Needed: a cap for the bearing eye of a gas spring on a robot arm. It keeps the bearing's outer ring in place and the grease in.

Measure from the eye's open face, which is about 122 mm across.

- Bore: 90 N7 (89.955 to 89.990 mm), since the bearing is pressed into it. The bearing's outer ring, 90 mm across, lies with its face 21 mm inside. Touch only its outermost 4 mm; the inner ring must stay free.
- In the middle, the pin's washer (60 mm across) and screw head reach up to 3 mm inside the face. The eye rocks round them.
- Screws: six M5 in the eye, on a 105 mm circle.
- A cable rail passes 26 mm outside the face, and cables may brush the cap.

The sideways force on the bearing stays under 500 N. The surroundings are a paint shop. Two go in each robot, 2,000 a year.

The load is small and the shape is round, so I turn the cap from 6061-T6 bar. A die-casting tool would hardly pay at 2,000 a year, and the spigot would still need turning.

The spigot is 21 mm long, exactly the distance to the bearing. At 89.96 mm, just 0.04 mm under the nominal 90, it would be too tight: the smallest bore is 89.955 mm, so some caps would jam. The spigot is therefore drawn at 89.875 mm and turned to between 89.85 and 89.90 mm, which leaves 0.055 to 0.14 mm of play. Its inside is 82 mm, so it presses on a rim 4 mm wide and leaves the inner ring alone.

That recess is 22 mm deep, 1 mm beyond the eye's face. It clears the screw head by 4 mm, and 8 mm of closed floor keeps the grease in there. The joint under the flange has no seal of its own, so it must be bedded in silicone-free liquid gasket. This also fills the slight gap that is left if the spigot meets the bearing first.

The flange is 118 mm across and 9 mm thick, well inside the 26 mm to the rail. The M5 heads sink 5 mm into it and end flush, so cables have nothing to catch on. Four millimetres remain under the heads. The cap is painted on the outside only: the spigot and the flange's inner face stay bare, as a coat there would use up the play.

CAD program (CadQuery, mm):

```python
"""Eye cap. z = 0 is the spigot's end, on the bearing; z points out of the eye, whose open face lies at z = 21."""

import cadquery as cq

LEAD_IN = 0.5  # chamfer on seats, spigots and shaft ends
SPIGOT_D = 89.875  # turned to 89.85 to 89.90: the eye's bore is 90 N7, at the smallest 89.955
SPIGOT_LENGTH = 21
FLANGE_D, FLANGE_LENGTH = 118, 9
BORE_D, BORE_DEPTH = 82, 22

# Eye cap screws, M5
SCREW_RING_D, SCREW_COUNT, SCREW_START = 105, 6, 30
CLEARANCE, COUNTERBORE, SUNK = 5.5, 10, 5

blank = (
    cq.Workplane("XY")
    .circle(SPIGOT_D / 2)
    .extrude(SPIGOT_LENGTH)
    .faces(">Z")
    .workplane()
    .circle(FLANGE_D / 2)
    .extrude(FLANGE_LENGTH)
    .faces("<Z")
    .workplane()
    .hole(BORE_D, BORE_DEPTH)
)

# a chamfer on each sharp edge: the spigot's end and the flange's rim
blank = blank.faces("<Z").edges().chamfer(LEAD_IN)
blank = blank.edges(cq.selectors.RadiusNthSelector(-1)).chamfer(LEAD_IN)

result = (
    blank.faces(">Z")
    .workplane()
    .polarArray(SCREW_RING_D / 2, SCREW_START, 360, SCREW_COUNT)
    .cboreHole(CLEARANCE, COUNTERBORE, SUNK)
)
```
